A toothed belt pulley sits on a 35 mm motor shaft against a shoulder, and this part keeps it there. The shaft's end has an M8 thread 20 mm deep on its axis. The pulley's bore ends in a flat floor that stands 0.5 mm beyond the shaft's end, at the bottom of a recess 48 mm across and 11.5 deep. Nothing should stick out of that recess, as belts and hands pass close by.

The pulley can pull outward with 490 N while it turns at up to 2500 rpm, in coolant mist. Fitters undo the joint with an ordinary hex key whenever they change the shaft seal. We make 1,500 motors a year, with one of these on each.

The screw pulls in the middle while the pulley supports only the rim, outside 35 mm, so the disc must not dish and close the 0.5 mm gap. I make it 10 mm thick in C45. The outside is 46 mm, which leaves 1 mm all round in the recess and a bearing ring 5.5 mm wide on the pulley's floor.

A cap head on top would stand out of the recess, so the hole is countersunk to 17.92 for a flat M8 head. That takes 4.5 mm of the thickness and leaves 5.5 under it. The face then ends 1.5 mm below the pulley's rim. An M8 x 25 screw gets 14.5 mm of thread in the shaft. A flat head takes no spring washer, so medium-strength thread locker keeps the screw from working loose; a hex key still undoes it, and fitters put on fresh locker each time.

It is turned, drilled and countersunk on the bar, then parted off and faced. Blackening gives light protection from the mist.

The part in CadQuery (millimetres):

```python
"""End washer."""

import cadquery as cq

LEAD = 0.5  # chamfer round the outer face
CLEAR = {2: 2.4, 2.5: 2.9, 3: 3.4, 4: 4.5, 5: 5.5, 8: 9, 12: 13.5}
END_WASHER_D, END_WASHER_T, SINK_D = 46, 10, 17.92  # countersunk for ISO 10642 M8

washer = (
    cq.Workplane("XY")
    .circle(END_WASHER_D / 2)
    .extrude(END_WASHER_T)
    .faces(">Z")
    .chamfer(LEAD)
    .faces(">Z")
    .workplane()
    .cskHole(CLEAR[8], SINK_D, 90)
)

result = washer
```
